- Double-acting air piston that turns a pinion and carries its own shock absorber.
- Datum: cylinder axis, and the pinion's axis across it, 18 mm away.
- Cylinder: 22 mm bore, 92.5 mm between covers. The piston moves 14.6 mm either side of centre.
- Pinion: module 1, 18 teeth, 20°, face 14 mm. It enters by a window reaching 8.4 mm either side of centre, which no seal may cross.
- Absorber: M12 x 1 body, 50 mm long, starting 3 mm inside one end. It is held by an M16 x 1 bush, 10.5 mm long and threaded over its outer 7.5 mm, which needs a shoulder to seat on.
- Loads: 304 N of air at 8 bar; 608 N on the bush at the stop.
- 1,000 a year, two per product.

Teeth and stop loads call for steel: 42CrMo4, turned, with the rack cut and induction hardened.

At 62 mm long the piston sweeps 91.2 mm, inside the 92.5 mm available. Seal grooves lie 28.1 mm from the middle, so at full travel their edge is still 12.1 mm from centre, clear of the window. Each takes an 18 x 2 mm O-ring. PTFE bands beside them carry the teeth's side force, so the 21.8 mm steel body does not rub.

The pitch line is 18 - 9 = 9 mm from the axis. Thirteen tooth gaps cover the stroke.

The absorber's room is 12.3 mm across and 54 mm deep. It runs under the rack and leaves 1.6 mm below the tooth roots. The bush thread leaves 1.3 mm under a seal groove. These are the piston's thin places, the price of keeping the absorber inside. The other end stays closed, so air cannot pass through.

The part in CadQuery (millimetres):

```python
"""Rack piston. Along X, with the rack toward +Y and the shock absorber in the -X end."""

import math
import cadquery as cq

SIDES = (-1, 1)  # toward the -X end, toward the +X end
DRILL_POINT = 140
BORE = 22
BORE_Y = 18
MODULE = 1
TEETH = 18
PRESSURE_ANGLE = 20
BACKLASH = 0.04
PITCH_R, TOOTH_PITCH = MODULE * TEETH / 2, MODULE * math.pi
PISTON_D, PISTON_LENGTH, PISTON_EDGE = 21.8, 62, 0.5
RACK_LENGTH, RACK_GAPS = 44, 13
RACK_PITCH_Y = BORE_Y - PITCH_R
GUIDE_GROOVE, SEAL_GROOVE = (24.2, 2.6, 19), (28.1, 2.8, 18.6)  # middle, width, diameter
DAMPER_ROOM, DAMPER_ROOM_DEPTH = 12.3, 54
BUSH_THREAD_D, BUSH_THREAD_PITCH, BUSH_THREAD_LENGTH = 16, 1, 9
BUSH_LENGTH = 10.5


def point_length(d):
    return d / 2 / math.tan(math.radians(DRILL_POINT / 2))


def core(d, pitch):
    """The stock tap drill for a thread."""
    return round((d - pitch) * 20) / 20


tip_y, root_y = RACK_PITCH_Y + MODULE, RACK_PITCH_Y - 1.25 * MODULE
slope, half_gap = math.tan(math.radians(PRESSURE_ANGLE)), TOOTH_PITCH / 4 + BACKLASH / 2

piston = (
    cq.Workplane("YZ")
    .circle(PISTON_D / 2)
    .extrude(PISTON_LENGTH / 2, both=True)
    .edges("%CIRCLE")
    .chamfer(PISTON_EDGE)
)

for at, width, d in (GUIDE_GROOVE, SEAL_GROOVE):
    piston = piston.cut(
        cq.Workplane("XY")
        .pushPoints([(s * at, BORE / 2) for s in SIDES])
        .rect(width, BORE - d)
        .revolve(360, (0, 0, 0), (1, 0, 0))
    )

# The space above the rack, with its tooth gaps
rack = [(-RACK_LENGTH / 2, tip_y + 2 * MODULE), (-RACK_LENGTH / 2, tip_y)]
for i in range(RACK_GAPS):
    x = (i - (RACK_GAPS - 1) / 2) * TOOTH_PITCH
    for s, y in ((-1, tip_y), (-1, root_y), (1, root_y), (1, tip_y)):
        rack.append((x + s * (half_gap + (y - RACK_PITCH_Y) * slope), y))
rack += [(RACK_LENGTH / 2, tip_y), (RACK_LENGTH / 2, tip_y + 2 * MODULE)]
piston = piston.cut(cq.Workplane("XY").polyline(rack).close().extrude(BORE / 2, both=True))

# Bush thread, bush seat and damper room, from the -X end
thread_r = BUSH_THREAD_D / 2
core_r = core(BUSH_THREAD_D, BUSH_THREAD_PITCH) / 2
room_r = DAMPER_ROOM / 2
piston = piston.cut(
    cq.Workplane("XY", origin=(-PISTON_LENGTH / 2, 0, 0))
    .polyline(
        [
            (0, 0),
            (0, thread_r),
            (BUSH_THREAD_LENGTH, thread_r),
            (BUSH_THREAD_LENGTH, core_r),
            (BUSH_LENGTH, core_r),
            (BUSH_LENGTH, room_r),
            (DAMPER_ROOM_DEPTH, room_r),
            (DAMPER_ROOM_DEPTH + point_length(DAMPER_ROOM), 0),
        ]
    )
    .close()
    .revolve(360, (0, 0, 0), (1, 0, 0))
)

result = piston
```
